- Carries a robot's main fuse box, busbar and two power relays, so that a technician can reach them from behind once a cover is off.
- It hangs under a deck from two M5 threads, 56 mm apart. Datum: midway between them, on the deck's underside; x to the left, y to the rear.
- Screw points of the units: fuse box at x = ±34, 23 mm down; busbar at x = ±34, 51 mm down; relays at x = ±21, 70 and 122 mm down. All take M4 screws; together they weigh 0.32 kg.
- A drive tyre reaches back to y = 11, and up to 53 mm below the deck.
- A post 20 mm across stands at x = −55.6, y = 24.4. The battery slides out beyond x = 74.
- A spring seat 32 mm across meets the deck's underside at x = 14, y = −27. The tip of an M4 screw stands 1 mm out of the underside at x = −45.8, y = 9.5.
- A screw head 10 mm across lies below the panel at x = 10, y = 14.5; its top is 137 mm below the deck.
- A hand may push with 50 N at the lowest screws.
- Yearly need: 300.

The units must face the rear and hang from above, which asks for an upright plate with a foot at its top. It is one piece of 3 mm S235, laser-cut, bent once and zinc-plated.

The foot points forward, over the tyre, where there is height to spare. It ends at y = −9, 2 mm short of the spring seat. The plate stands at y = 16 to 19, 5 mm behind the tyre. It is 86 mm wide: the fuse box's screw points need 68 mm plus edges, and on one side the post leaves 45.6 mm and the M4 screw's tip 43.8 mm, so 43 mm fits, with 0.8 mm to spare. It reaches 132 mm down, 10 mm past the lowest screws and 5 mm short of the screw head below.

Eight 5.4 mm holes take clinch nuts, so every unit comes off from the rear with one driver and no loose nut behind the panel.

The push of 50 N at 122 mm bends the foot at its two 5.5 mm holes: 6,000 N mm on (86 − 11) × 3² / 6 = 112 mm³ is 54 MPa, far below 235.

The model, in CadQuery:

```python
"""Relay panel. The model's y = 0 lies 72 mm ahead of the brief's datum; x and z are the brief's, with z = 0 at the deck's underside."""

import cadquery as cq

WALL = 3
WAIST_Z = 239
CLEAR = {3: 3.4, 4: 4.5, 5: 5.5, 6: 6.6, 8: 9, 10: 11}
CLINCH_HOLE_D = 5.4
DECK_T = 6
MIDDLE_Z = WAIST_Z - WALL - DECK_T
PANEL_T = 3
PANEL_Y, PANEL_W, PANEL_H, PANEL_FOOT, PANEL_SCREW = 88, 86, 132, 25, (28, 72)  # it hangs from the middle deck, beside the pack's way out
EAR_L = 12
RELAY = (40, 40, 42, {"in": (10, 10), "out": (10, -10), "coil": (-11, 0)})
FUSE = (56, 34, 20, {"in": (21, 0), "charge": (7, 0), "key": (-7, 0), "out": (-21, 0)})  # two MIDI fuses, ISO 8820-5, 41 x 12, lie side by side, and a mini blade fuse across their end
BUSBAR = (56, 18, 14, {"in": (18, 0), "up": (0, 0), "drive": (-18, 0)})


def ears(unit):
    return [(side * (unit[0] + EAR_L) / 2, 0, 0) for side in (1, -1)]


PANEL_SCREWS = [(side * PANEL_SCREW[0], PANEL_SCREW[1]) for side in (1, -1)]
PANEL_WALL = cq.Plane(origin=(0, PANEL_Y + PANEL_T, -MIDDLE_Z), xDir=(1, 0, 0), normal=(0, 1, 0))
FUSE_PLACE, BUSBAR_PLACE = cq.Location((0, -207, 0)), cq.Location((0, -179, 0))
DRIVE_RELAY, MAIN_RELAY = [cq.Location((x, -134, 0), (0, 0, 1), -90) for x in (21, -21)]
PANEL_UNITS = [(FUSE_PLACE, FUSE), (BUSBAR_PLACE, BUSBAR), (DRIVE_RELAY, RELAY), (MAIN_RELAY, RELAY)]


def feet(units):
    """The places of the units' screw holes on the face that carries them."""
    return [(place * cq.Location(ear)).toTuple()[0] for place, unit in units for ear in ears(unit)]


PANEL_PROFILE = [
    (PANEL_Y, -PANEL_H),
    (PANEL_Y + PANEL_T, -PANEL_H),
    (PANEL_Y + PANEL_T, 0),
    (PANEL_Y - PANEL_FOOT, 0),
    (PANEL_Y - PANEL_FOOT, -PANEL_T),
    (PANEL_Y, -PANEL_T),
]

panel = (
    cq.Workplane("YZ")
    .polyline(PANEL_PROFILE)
    .close()
    .extrude(PANEL_W / 2, both=True)
    .edges(cq.selectors.NearestToPointSelector((0, PANEL_Y, -PANEL_T)))
    .fillet(PANEL_T)
    .edges(">Y and >Z")
    .fillet(2 * PANEL_T)
)
panel = panel.copyWorkplane(cq.Workplane("XY")).pushPoints(PANEL_SCREWS).hole(CLEAR[5])
panel = panel.copyWorkplane(cq.Workplane(PANEL_WALL)).pushPoints(feet(PANEL_UNITS)).hole(CLINCH_HOLE_D, 2 * PANEL_T)

result = panel
```
